A 7-inch screen and two antennas stand at the front of a rover's deck. Design what holds them. 150 a year.

Datum: the screen's centre line, y rearward from the robot's centre, z up from the deck.

- Support: four threaded M4 spacers, tops at z = 10, at (±90, -120) and (±74, -92).
- Screen: 164 x 108 mm, 250 g, leaning back 20°, its lower back edge at y = -122, z = 13. Four M4 threads on a 75 mm square, the lower pair 14 mm up its back. They are tightened from behind with the stand in place.
- Antenna sockets: 6.35 mm thread, vertical, at (±96, -95).
- Each antenna is steadied by a brace that needs an M3 thread, facing outward, at x = ±55, y = -95, z = 54.
- Posts behind leave y < -80 free.
- Students will pull at the screen's top edge: 10 N.

Base, back and brace mounts can come from one sheet, so nothing needs aligning or welding. It is 1.5 mm 5052, laser-cut, folded and powder-coated.

The back is 104 mm wide and folds up and over from the front edge through 110°. Cutting it as a tongue from the middle would leave a hole where the base is needed; this way the plate runs on unbroken behind it. The base is 212 mm wide to reach the antenna sockets, and its rear edge is cut in so that a driver reaches the lower screen screws on the bench. With the stand on the deck they take a hex key, since a straight driver would meet the deck about 70 mm behind them.

Small cheeks folded from the back's sides carry clinch nuts for the braces.

A 62 x 64 mm window leaves two strips of 21 mm. A 10 N pull puts at most about 0.9 N m on them, or 57 MPa. The notches at the bend are worse, by estimate 132 MPa against a yield of 193 MPa, and should be tested.

CAD program (CadQuery, mm):

```python
"""Screen stand. Here z is measured from the ground: the deck, which is the brief's z = 0, lies at 178."""

import math
import cadquery as cq

SIDES = (1, -1)
CLEAR = {2.5: 2.9, 3: 3.4, 4: 4.5}  # clearance holes
CLINCH_HOLE = {3: 4.2, 4: 5.4}


def sin(degrees):
    return math.sin(math.radians(degrees))


def cos(degrees):
    return math.cos(math.radians(degrees))


def tan(degrees):
    return math.tan(math.radians(degrees))


def both(*points):
    """The points and their mirror images in x."""
    return [(side * x, y) for x, y in points for side in SIDES]


def four(x, y):
    return both((x, -y), (x, y))


def symmetric(*half):
    """A whole outline from its +x half, given anticlockwise."""
    return [*half, *((-x, y) for x, y in reversed(half))]


PLATE_T = 1.5  # sheet thickness
DECK_Z = 178
STAND_Z = DECK_Z + 10
STAND_HALF, STAND_Y, STAND_SCREWS = 106, (-128, -84), both((90, -120), (74, -92))
STAND_BACK, STAND_BACK_L, STAND_CHEEK, STAND_WAIST = 55, 93, 22, (44, -97)  # x and y of the plate's waist, which lets a driver reach the screen's lower screws
SCREEN_LEAN = 20
SCREEN_FOOT = (-122, 191)
VESA = 75
VESA_UP = 14
ANTENNAS = both((96, -95))
SMA_HOLE = 6.5
BRACE_Z = 232


def setback(angle):
    """From the sharp outer corner to where the bend begins."""
    return 2 * PLATE_T * tan(angle / 2)


SCREEN_BACK = cq.Plane(origin=(0, *SCREEN_FOOT), xDir=(1, 0, 0), normal=(0, -cos(SCREEN_LEAN), sin(SCREEN_LEAN)))
VESA_HOLES = [(x, VESA_UP + VESA / 2 + y) for x, y in four(VESA / 2, VESA / 2)]


def stand_sheet():
    """The screen's base plate. Its back is folded up and over from the front edge, so the plate runs on unbroken behind it; a cheek stands on each side of the back."""
    angle, bend_r, (y0, y1), (waist_x, waist_y) = 90 + SCREEN_LEAN, 2 * PLATE_T, STAND_Y, STAND_WAIST
    bend_y = SCREEN_FOOT[0] - (SCREEN_FOOT[1] - STAND_Z) * tan(SCREEN_LEAN) + setback(angle)
    half, relief = STAND_BACK - setback(90), 3

    # base plate, with a round relief at each end of the bend
    outline = symmetric((half + relief, bend_y), (half + relief, y0 + 2), (half + relief + 2, y0), (STAND_HALF - 6, y0), (STAND_HALF, y0 + 6), (STAND_HALF, y1 - 4), (STAND_HALF - 4, y1),
                        (waist_x + y1 - waist_y, y1), (waist_x, waist_y))
    plate = (
        cq.Workplane("XY", origin=(0, 0, STAND_Z))
        .polyline(outline)
        .threePointArc((-half - relief / 2, bend_y + relief / 2), (-half, bend_y))
        .lineTo(half, bend_y)
        .threePointArc((half + relief / 2, bend_y + relief / 2), outline[0])
        .close()
        .pushPoints(STAND_SCREWS).circle(CLEAR[4] / 2)
        .pushPoints(ANTENNAS).circle(SMA_HOLE / 2)
        .extrude(PLATE_T)
    )
    bend = (
        cq.Workplane("XZ", origin=(0, bend_y, STAND_Z))
        .center(0, PLATE_T / 2)
        .rect(2 * half, PLATE_T)
        .revolve(angle, (0, bend_r - PLATE_T / 2), (-1, bend_r - PLATE_T / 2))
    )

    # upright, drawn on the screen's back from the end of the bend
    foot = setback(angle) - (SCREEN_FOOT[1] - STAND_Z) / cos(SCREEN_LEAN)
    upright = (
        cq.Workplane(SCREEN_BACK)
        .center(0, foot + STAND_BACK_L / 2)
        .rect(2 * half, STAND_BACK_L)
        .extrude(-PLATE_T)
    )

    # cheeks, as a channel across the upright
    inner = STAND_BACK - PLATE_T
    channel = cq.Plane(origin=SCREEN_BACK.toWorldCoords((0, foot + 36)), xDir=(1, 0, 0), normal=SCREEN_BACK.yDir)
    cheeks = (
        cq.Workplane(channel)
        .moveTo(-STAND_BACK, STAND_CHEEK)
        .lineTo(-STAND_BACK, bend_r)
        .tangentArcPoint((-half, 0), relative=False)
        .lineTo(half, 0)
        .tangentArcPoint((STAND_BACK, bend_r), relative=False)
        .lineTo(STAND_BACK, STAND_CHEEK)
        .lineTo(inner, STAND_CHEEK)
        .lineTo(inner, bend_r)
        .tangentArcPoint((half, PLATE_T), relative=False)
        .lineTo(-half, PLATE_T)
        .tangentArcPoint((-inner, bend_r), relative=False)
        .lineTo(-inner, STAND_CHEEK)
        .close()
        .extrude(30)
    )

    window = (
        cq.Workplane(SCREEN_BACK)
        .center(0, foot + STAND_BACK_L / 2 + 3)
        .rect(62, 64)
        .extrude(-PLATE_T)
        .edges(cq.selectors.ParallelDirSelector(SCREEN_BACK.zDir))
        .fillet(5)
    )
    vesa_holes = cq.Workplane(SCREEN_BACK).pushPoints(VESA_HOLES).circle(CLEAR[4] / 2).extrude(-PLATE_T)
    brace_holes = (
        cq.Workplane("YZ", origin=(0, ANTENNAS[0][1], BRACE_Z))
        .circle(CLINCH_HOLE[3] / 2)
        .extrude(STAND_BACK, both=True)
    )
    back = upright.union(cheeks).cut(window).cut(vesa_holes).cut(brace_holes)
    return plate.union(bend).union(back)


result = stand_sheet()
```
